This wall closes the front of a drone's flat body and carries one antenna.

- Plates: 1.5 mm thick, inner faces 46 mm apart. Each has two slots along the wall's line, 36 mm long over their round ends and 1.8 mm wide, centred 60 mm either side of the middle.
- Corner blocks, screwed to both plates, keep these from sliding over each other. They leave 245.5 mm clear between them.
- Antenna: a bulkhead socket with a 1/4-36 thread (6.35 mm) and 8 mm hexagon, 48 mm left of the middle (seen from outside) and 13 mm below mid-height. The whip weighs 16 g and is 175 mm long.
- Electronics inside give off some heat, so air must pass.
- Outdoor use, with vibration. The whip stands upright about 18 mm in front of the wall, which must not screen it.
- 200 a year.

The wall is held by the plates alone, so it needs no screws. I route it from 1.5 mm G10, which doesn't screen the whip and slips into the 1.8 mm slots with 0.3 mm to spare.

It is 244 mm long, leaving about 0.75 mm at each corner block, and 46 mm high, so its long edges bear on both plates. Four tabs, 30 mm wide, reach 1.5 mm further and end flush with the plates' outer faces. A round cutter can't leave a sharp corner beside a tab, so I give those corners a 1.1 mm radius. That makes the tab 32.2 mm wide at its root, which still enters the 36 mm slot.

The antenna gets a 6.5 mm hole, covered by its 8 mm hexagon. Four 4 mm vents, 60 mm out and 16 mm above and below mid-height, let air through.

CAD program (CadQuery, mm):

```python
"""Front wall."""

import cadquery as cq

PLATE = 1.5
INSIDE = 46
WALL_LENGTH = 244
WALL_VENT, WALL_VENTS = 4, [(sx * 60, sy * 16) for sx in (-1, 1) for sy in (-1, 1)]
TAB_AT = 60
TAB = 30
SMA_HOLE = 6.5
FRONT_WHIP = (-48, -13)

tabs = (
    cq.Workplane("XY")
    .pushPoints([(-TAB_AT, 0), (TAB_AT, 0)])
    .rect(TAB, INSIDE + 2 * PLATE)
    .extrude(PLATE)
)

wall = (
    cq.Workplane("XY")
    .rect(WALL_LENGTH, INSIDE)
    .extrude(PLATE)
    .union(tabs)
    .edges("|Z")
    .edges(
        cq.selectors.BoxSelector(
            (-WALL_LENGTH / 2 + 1, -INSIDE / 2 - 0.1, -1),
            (WALL_LENGTH / 2 - 1, INSIDE / 2 + 0.1, PLATE + 1),
        )
    )
    .fillet(1.1)
)

result = (
    wall.faces(">Z")
    .workplane(origin=(0, 0, PLATE))
    .pushPoints(WALL_VENTS)
    .hole(WALL_VENT)
    .faces(">Z")
    .workplane(origin=(0, 0, PLATE))
    .pushPoints([FRONT_WHIP])
    .hole(SMA_HOLE)
)
```
